Inside a bag gripper's frame, two cross members carry the plate from which the lifting slide works.
- Each spans 260 mm between two side rails that are 60 mm high. M8 screws come through these and reach 20 mm into each end, 15 mm above and below the middle.
- The slide's plate hangs underneath on M6 screws, 90 mm either side of the middle.
- On top of one member stands a terminal box with M6 screws at 87 mm either side. Corner brackets use M6 screws too. All M6 nuts suit 8 mm slots.
- Assume that each carries half of an 84 kg gripper and bag, doubled for braking.
- Need: 1000 a year, as light as possible.

With nuts for 8 mm slots wanted below, above and on the sides, slotted profile is the obvious stock. I take 30 × 60 mm in 6063-T6, standing upright, so that it is flush with the side rails at top and bottom.

It is sawn to 260 mm. The ends must be square, because the screws pull the side rails against them and so set the frame's shape. The profile has two 6.8 mm channels, 30 mm apart, just where the M8 screws arrive. That is the tapping size, so each end only needs threads, 24 mm deep for the screws' 20.

Doubled for braking, 824 N hangs on each member at two points, 40 mm from its ends: 412 × 40 = 16.5 N m. The section bears this easily, and no part of it needs reinforcing.

CAD program (CadQuery, mm):

```python
"""Cross rail. Its length runs along z from one end, and its height along y, from the middle."""

import cadquery as cq

FRAME_WIDTH = 340
PLATE = 10
PROFILE, PROFILE_CORE, PROFILE_SLOT, PROFILE_LIP = 30, 6.8, 8.2, 2.2  # 30 x 60, slot 8
TAP, TAP_DEPTH = 8, 24


def both_sides(half):
    """Corners on the side of positive v, and their mirror image."""
    return half + [(x, -y) for x, y in half[::-1]]


INNER_WIDTH = FRAME_WIDTH - 2 * PLATE
CROSS_RAIL = INNER_WIDTH - 2 * PROFILE
CORES = [(0, -PROFILE / 2), (0, PROFILE / 2)]
PROFILE_CAVITY = [(PROFILE / 2 + 1, PROFILE_SLOT / 2), (PROFILE / 2 - PROFILE_LIP, PROFILE_SLOT / 2), (PROFILE / 2 - PROFILE_LIP, 8.3), (PROFILE / 2 - 5, 8.3), (6, 4.3)]
MIDDLE_CAVITY = [(12.8, 4.5), (7, 4.5), (3, 8.8), (-3, 8.8), (-7, 4.5), (-12.8, 4.5)]


def profile_rail(length):
    rail = (
        cq.Workplane("XY")
        .box(PROFILE, 2 * PROFILE, length, centered=(True, True, False))
        .edges("|Z")
        .fillet(2)
    )
    slot = cq.Workplane("XY").polyline(both_sides(PROFILE_CAVITY)).close().extrude(length)
    for (_, y), turns in zip(CORES, ((0, 180, 270), (0, 90, 180))):
        for turn in turns:
            rail = rail.cut(slot.rotate((0, 0, 0), (0, 0, 1), turn).translate((0, y, 0)))
    rail = rail.cut(cq.Workplane("XY").polyline(both_sides(MIDDLE_CAVITY)).close().extrude(length))
    return rail.cut(cq.Workplane("XY").pushPoints(CORES).circle(PROFILE_CORE / 2).extrude(length))


# tapped cores at both ends
end_taps = cq.Workplane("XY").pushPoints(CORES).circle(TAP / 2).extrude(TAP_DEPTH)

result = (
    profile_rail(CROSS_RAIL)
    .cut(end_taps)
    .cut(end_taps.translate((0, 0, CROSS_RAIL - TAP_DEPTH)))
)
```
